We need 300 propellers a year for the starboard thruster of a small underwater vehicle. Seen from astern it turns anticlockwise to drive ahead, at 4,200 rpm, and it must also run in reverse. It should give about 11 N ahead at standstill for no more than 0.1 N m.

Measure from the hub's front face, aft positive. The M4 shaft reaches 11 mm into the hub. A stainless M4 insert, 8 mm long, tapered and knurled, goes into the hub; its 8 mm head lies on the front face and jams against a nut. The propeller runs inside a fixed ring of 52 mm bore, which ends 36 mm aft of the datum.

Expect sea water, silt and the odd piece of weed. The drive can peak at 0.2 N m.

Anticlockwise drive asks for a left-handed propeller. I mould it in PA6 with 30% glass, which is stiff, does not corrode and accepts a heat-set insert.

Three blades reach 49.9 mm across, which leaves 1 mm to the ring. The pitch is 45 mm. Seen along the shaft, no blade spans more than 41° either side of its middle, so the three never overlap and a two-part mould can open along the axis.

Both faces of a blade are curved alike, which suits reversing. Near the hub a blade carries about 3.5 N, square to its face, at 12.5 mm; with a section modulus of roughly 3 mm³ that is 15 MPa.

The hub is 10 mm across and 18 mm long. Its 5.8 mm hole tapers by 2° a side to fit the insert and is 15 mm deep, which leaves 4 mm beyond the shaft's end. Thrust and efficiency are still to be measured.

CAD program (FreeCAD, mm):

```python
"""Starboard propeller."""

import math
import FreeCAD as App
import Part
from FreeCAD import Vector

BLADE = [(3, 2.6, 3.2), (6, 5, 2.8), (10, 7.5, 2.2), (15, 9.5, 1.8), (19, 9.3, 1.6), (22, 7.3, 1.4), (24, 4.4, 1.2), (24.9, 1.8, 1.1)]
PROP_D = 50
PROP_PITCH = 45
BLADES, BLADE_EDGE, HUB_D, HUB_LENGTH, HUB_BORE_DEPTH = 3, 0.9, 10, 18, 15
INSERT_D = 5.8
INSERT_TAPER = 2


def blades(diameter, pitch):
    """A negative pitch is left-handed."""
    size, sections = diameter / PROP_D, []
    for r, half, thick in BLADE:
        rise = pitch / (2 * math.pi) * half / r
        x, y, z = r * size, half * size, HUB_LENGTH / 2
        a = Vector(x, -y, z - rise - BLADE_EDGE / 2)
        b = Vector(x, y, z + rise - BLADE_EDGE / 2)
        c = Vector(x, y, z + rise + BLADE_EDGE / 2)
        d = Vector(x, -y, z - rise + BLADE_EDGE / 2)
        sections.append(Part.Wire([
            Part.Arc(a, Vector(x, 0, z - thick / 2), b).toShape(),
            Part.LineSegment(b, c).toShape(),
            Part.Arc(c, Vector(x, 0, z + thick / 2), d).toShape(),
            Part.LineSegment(d, a).toShape(),
        ]))
    blade = Part.makeLoft(sections, True, False, False, 8)
    return [blade.rotated(Vector(0, 0, 0), Vector(0, 0, 1), (180 + 360 * i) / BLADES) for i in range(BLADES)]


def hub():
    boss = Part.makeCylinder(HUB_D / 2, HUB_LENGTH)
    boss = boss.makeChamfer(1, [e for e in boss.Edges if e.BoundBox.ZMax < 0.01])
    return boss.makeChamfer(1.5, [e for e in boss.Edges if e.BoundBox.ZMin > HUB_LENGTH - 0.01])


def hub_hollow(depth=HUB_BORE_DEPTH):
    """The insert's tapered hole, and room for the shaft's end."""
    return Part.makeCone(INSERT_D / 2, INSERT_D / 2 - depth * math.tan(math.radians(INSERT_TAPER)), depth)


diameter = PROP_D
pitch = -PROP_PITCH

prop = hub().multiFuse(blades(diameter, pitch))
prop = prop.cut(hub_hollow())

result = prop.removeSplitter()
Part.show(result)
```
